- Hangs under a robot's turning turret and carries the swinging dog that ends the base axis's travel.
- Datum: the turret's lower face. Above it is a 56 mm bore, 60 mm deep, in a cast-iron boss 84 mm across. A 16 mm cross hole passes through boss and bore 30 mm up.
- The dog is 20 mm thick and its middle lies 39 mm below the face. Its hole is 56.4 mm round, and waisted so that it swings 35° each way about a tongue 32 mm thick and then bears flat on it. At mid-swing the dog points straight out from the base axis; the tongue's flats lie square to that line and run along the cross hole.
- A plain washer, 31 × 56 × 4 mm, lies under the dog.
- Worst stop: 45 kN sideways on the dog, with 2.6 kN m of twist.
- Number a year: 1,000.

Twist decides the material. In the tongue, 2.6 kN m over 0.23 × 50 × 32² mm³ is about 220 MPa of shear. Normalised C45 yields near 175 MPa in shear, so I use quenched and tempered 42CrMo4, turned from bar.

The spigot is ground to 56.05 mm and shrunk into the 56 mm bore. Bending at its mouth is 45 kN × 39 mm = 1.8 kN m, or 103 MPa. A 16 mm cross hole takes a pin that keeps the spigot from turning: 2.6 kN m over 56 mm is 46 kN on each side.

Below the face, a 62 mm collar seats against the turret and sets the dog's height. Then come the milled flats, 32 mm across and 20.4 mm long, which leave the dog 0.4 mm of play. The end steps down to 30 mm for the washer, with a groove for a standard circlip. An M30 washer may be 3.7 to 4.3 mm thick. A groove that started 4 mm past the tongue would spare the circlip 0.1 mm, and over a thick washer it wouldn't go in. So the groove starts 4.4 mm past the tongue; that leaves 2.6 mm of steel beyond it, and the circlip needs 2.1 mm. The washer can then sink 0.2 to 0.8 mm from the tongue, which brings the dog's play to 0.6 to 1.2 mm; at least 19.2 of its 20 mm stay on the flats.

The part in build123d (millimetres):

```python
"""Stop pin, drawn upside down: z runs down from the spigot's upper end, and the turret's lower face is at z = 60."""

import math
from typing import NamedTuple
from build123d import *

def on_y(y, x=0, z=0, way=1):
    return Plane((x, y, z), (1, 0, 0), (0, way, 0))


def on_z(z, x=0, y=0, way=1):
    return Plane((x, y, z), (1, 0, 0), (0, 0, way))


def polar(radius, angle):
    return radius * math.cos(math.radians(angle)), radius * math.sin(math.radians(angle))


def circle_of(count, d, start=0, leave_out=None):
    return tuple(polar(d / 2, start + 360 * k / count) for k in range(count) if k != leave_out)


def corners(length, width, u=0, v=0):
    return tuple((u + a * length / 2, v + b * width / 2) for a, b in ((1, -1), (1, 1), (-1, 1), (-1, -1)))


PITCH = {4: 0.7, 5: 0.8, 6: 1, 8: 1.25, 10: 1.5, 12: 1.75, 16: 2, 20: 2.5}  # ISO 261


class Dowel(NamedTuple):
    """A parallel pin, ISO 2338, that stands half in each piece."""
    piece: str
    d: int
    length: int

    @property
    def depth(self):
        return self.length / 2 + 1

    @property
    def drill_depth(self):
        return self.depth + REAMER_SPARE

    @property
    def slot(self):
        return self.d + SLOT_SPARE, self.d + SLOT_PLAY


REAMER_SPARE = 0.6
SLOT_SPARE, SLOT_PLAY = 1.6, 0.04  # along and across a dowel's slot, which takes up the scatter of the mating holes
DOWEL = Dowel("Dowel", 8, 20)


class Bolts(NamedTuple):
    """A screwed joint. The face's normal points to the heads; wall is the thickness of a piece that is tapped through.
    slot is the side of the face, 1 or -1, on which the last dowel stands in a slot that points to the first dowel, or to the pilot.
    depths are those of thread and drill, where a blind hole stands in a thin wall."""
    face: Plane
    points: tuple
    d: int
    length: int
    grip: float
    dowels: tuple = ()
    wall: float = 0
    fine: float = 0
    pin: Dowel = DOWEL
    slot: int = 0
    depths: tuple = (0, 0)

    @property
    def slot_mouth(self):
        fixed, last = ((0, 0), *self.dowels)[-2:]
        at = self.face.from_local_coords(last)
        return Plane(at, at - self.face.from_local_coords(fixed), self.face.z_dir * -self.slot)

    def round_dowels(self, side):
        return self.dowels[:-1] if self.slot == side else self.dowels

    @property
    def pitch(self):
        return self.fine or PITCH[self.d]

    @property
    def tap_depth(self):
        return self.depths[0] or math.ceil((self.wall or self.length - self.grip) + 2 * self.pitch)

    @property
    def drill_depth(self):
        return self.depths[1] or math.ceil(self.tap_depth + 2 * self.pitch)

    def at(self, plane):
        return self._replace(face=Plane(plane.location * self.face.location))

    def seen_from(self, plane):
        return self._replace(face=Plane(plane.location.inverse() * self.face.location))


class Turned(NamedTuple):
    """A turned shape from z = 0: (diameter, z where it ends) for each step outside and inside."""
    outside: tuple
    inside: tuple = ()
    edge: float = 0.5

    @property
    def length(self):
        return self.outside[-1][1]


class Reducer(NamedTuple):
    """A cycloidal reducer. The case's flange stands on z = 0, its pilot reaches back, and the carrier's face is at out."""
    ratio: float
    flange_d: float
    body_d: float
    back: float
    out: float
    carrier_d: float
    spigot_d: float
    case: Bolts
    carrier: Bolts
    input_d: float
    bore: float = 0
    ports: Bolts = None  # for grease
    skirt: float = 1  # the case reaches this far behind the carrier
    bare: float = 3  # and the carrier stands this far out of its front


SHRUNK = 0.05
J1_REDUCER = Reducer(34.86, 345, 290, 17, 85, 260, 130, Bolts(on_z(0), circle_of(16, 320, 115, 0), 12, 70, 52),
                     Bolts(on_z(85), circle_of(9, 205), 16, 60, 35, (polar(102, 20),), slot=1), 124, 80)
BASE_TOP = 155
TURRET_FOOT = BASE_TOP + J1_REDUCER.out
TURRET_PARTING = 300
DOG_THICK = 20
DOG_PLAY = 0.4
TANG_D, TANG_FLATS, TANG_FROM, DOG_WASHER = 56, 32, 89, (31, 56, 4)  # ISO 7089
TANG_TO = TANG_FROM + DOG_THICK + DOG_PLAY
STOP_PIN = Turned(((TANG_D + SHRUNK, TURRET_PARTING - TURRET_FOOT), (62, TANG_FROM), (TANG_D, TANG_TO), (30, 118)), edge=1)
WASHER_SPARE = 0.4  # an M30 washer may be 4.3 thick
STOP_PIN_GROOVE = (28.6, TANG_TO + DOG_WASHER[2] + WASHER_SPARE, 1.6)  # DIN 471
LOCK_PIN_D = 16
LOCK_PIN_AT = 30
CUT = Mode.SUBTRACT


def rounded_corners(points):
    """For each corner of an outline: the point itself, or the start, middle and end of its arc."""
    for before, corner, after in zip((points[-1], *points), points, (*points[1:], points[0])):
        here, radius = Vector(corner[:2]), corner[2] if len(corner) > 2 else 0
        if not radius:
            yield (here,)
            continue
        back, on = (Vector(before[:2]) - here).normalized(), (Vector(after[:2]) - here).normalized()
        half = math.radians(back.get_angle(on)) / 2
        yield here + back * (radius / math.tan(half)), here + (back + on).normalized() * (radius / math.sin(half) - radius), here + on * (radius / math.tan(half))


def outline(points, plane=Plane.XY):
    bends = list(rounded_corners(points))
    with BuildSketch(plane) as sketch:
        with BuildLine():
            for bend, following in zip(bends, bends[1:] + bends[:1]):
                if len(bend) == 3:
                    ThreePointArc(*bend)
                if (bend[-1] - following[0]).length > 1e-6:
                    Line(bend[-1], following[0])
        make_face()
    return sketch.sketch


def prism(points, plane, low, high, mode=Mode.ADD):
    extrude(outline(points, plane.offset(low)), amount=high - low, dir=plane.z_dir, mode=mode)


def spin(profile, plane=Plane.XY, mode=Mode.ADD):
    """Revolves an outline of (radius, height, corner radius) about the plane's normal."""
    revolve(outline(profile, Plane(plane.origin, plane.x_dir, -plane.y_dir)), Axis(plane.origin, plane.z_dir), mode=mode)


def to_axis(profile):
    return ((0, profile[0][1]), *profile, (0, profile[-1][1]))


def disc(d, low, high, plane=Plane.XY, mode=Mode.ADD, draft=0):
    spin(to_axis(((d / 2 + (high - low) * math.tan(math.radians(draft)), low), (d / 2, high))), plane, mode)


def ring(bore, d, low, high, plane=Plane.XY, mode=Mode.ADD):
    spin(((bore / 2, low), (d / 2, low), (d / 2, high), (bore / 2, high)), plane, mode)


def stepped(steps, edge, side):
    """The (radius, z) line of turned steps, with a chamfer on each standing edge; side is 1 outside and -1 inside."""
    line, start = [], 0
    for k, (d, end) in enumerate(steps):
        r = d / 2
        free_start = k == 0 or side * (d - steps[k - 1][0]) > 2 * edge
        free_end = k == len(steps) - 1 or side * (d - steps[k + 1][0]) > 2 * edge
        line += [(r - side * edge, start), (r, start + edge)] if free_start else [(r, start)]
        line += [(r, end - edge), (r - side * edge, end)] if free_end else [(r, end)]
        start = end
    return line


def turn(shape, plane=Plane.XY):
    inside = stepped(shape.inside, shape.edge, -1) or [(0, 0), (0, shape.length)]
    spin((*stepped(shape.outside, shape.edge, 1), *inside[::-1]), plane)


def groove(d, start, width, other_d):
    ring(min(d, other_d), max(d, other_d), start, start + width, mode=CUT)


with BuildPart() as pin:
    turn(STOP_PIN)
    groove(*STOP_PIN_GROOVE, TANG_D)
    for way in (-1, 1):
        prism(corners(TANG_D, TANG_D, way * (TANG_D + TANG_FLATS) / 2), Plane.XY, TANG_FROM, TANG_TO, CUT)
    disc(LOCK_PIN_D, -TANG_D, TANG_D, on_y(0, z=LOCK_PIN_AT), CUT)

result = pin.part
```
